Cooling water enters a copper welding jaw, runs down a thin inner tube to the electrode and returns around it. A small divider must keep the two streams apart and hold the tube's upper end. Distances are measured up the bore from the jaw's lower end.

- Bore: reamed to 13 mm and blind at 175. Below 150 it widens to 16 mm, and the piece goes in from there.
- Return port: opens from 138 to 148. Inlet port: starts at 168.
- Inner tube: soft PTFE, 6 mm outside, 4 mm inside, ending at 166.
- Water at up to 6 bar, warm, all day.
- No access once the electrode is fitted.
- 800 a year.

Between the two ports lie 20 mm of bore. A 14 mm long plug, from 152 to 166, fits there and covers neither port.

It has no thread or seal ring. I turn the outside to 13.04 mm, so it presses into the 13 mm bore and both seals and stays put. Even with the full 6 bar on one side, the push is only 0.6 x 133 mm² = 80 N. The upper end has a 0.6 mm chamfer to start it straight, since it is driven up a deep hole.

The 5.8 mm bore squeezes the 6 mm tube by 0.2 mm. That grip alone will not last: PTFE creeps under a steady squeeze, the more so when warm, and the water can push the tube down with up to 0.6 x 28 mm² = 17 N. If it slips 4 mm, a square lower end would meet the electrode and shut off the cooling, and nothing else stops it. So I ask the tube's designer to cut that end at 45°, with its long side at full length: it can then rest on the electrode and still let the water out. The gap under the cut averages 3 mm round the 4 mm bore, which opens 3 x 12.6 = 38 mm², against 13 mm² in the bore itself. The tube's upper end would then stand at 166 - 4 = 162, with 10 mm of tube still in the plug. The model below shows only the plug, not the tube. A tighter bore would start to choke the flow.

Brass suits the job: it does not rust in the water, sits well beside copper, and turns quickly from bar. It needs no coating.

CAD program (CadQuery, mm):

```python
"""Tube holder. z = 0 is its upper end, 166 above the jaw's lower end; z points up the bore."""

import cadquery as cq

TIGHT = 0.04  # goes on a shaft, bush or tube that is pressed in
LEAD_IN = 0.6

COOLING_TUBE_D = 6
HOLDER_D = 13
HOLDER_BORE = COOLING_TUBE_D - 0.2  # squeezes the soft tube

# parts flow from return
result = (
    cq.Workplane("XY")
    .circle((HOLDER_D + TIGHT) / 2)
    .extrude(-14)
    .faces("<Z")
    .edges()
    .chamfer(0.4)
    .faces(">Z")
    .edges()
    .chamfer(LEAD_IN)
    .faces(">Z")
    .workplane()
    .hole(HOLDER_BORE)
)
```
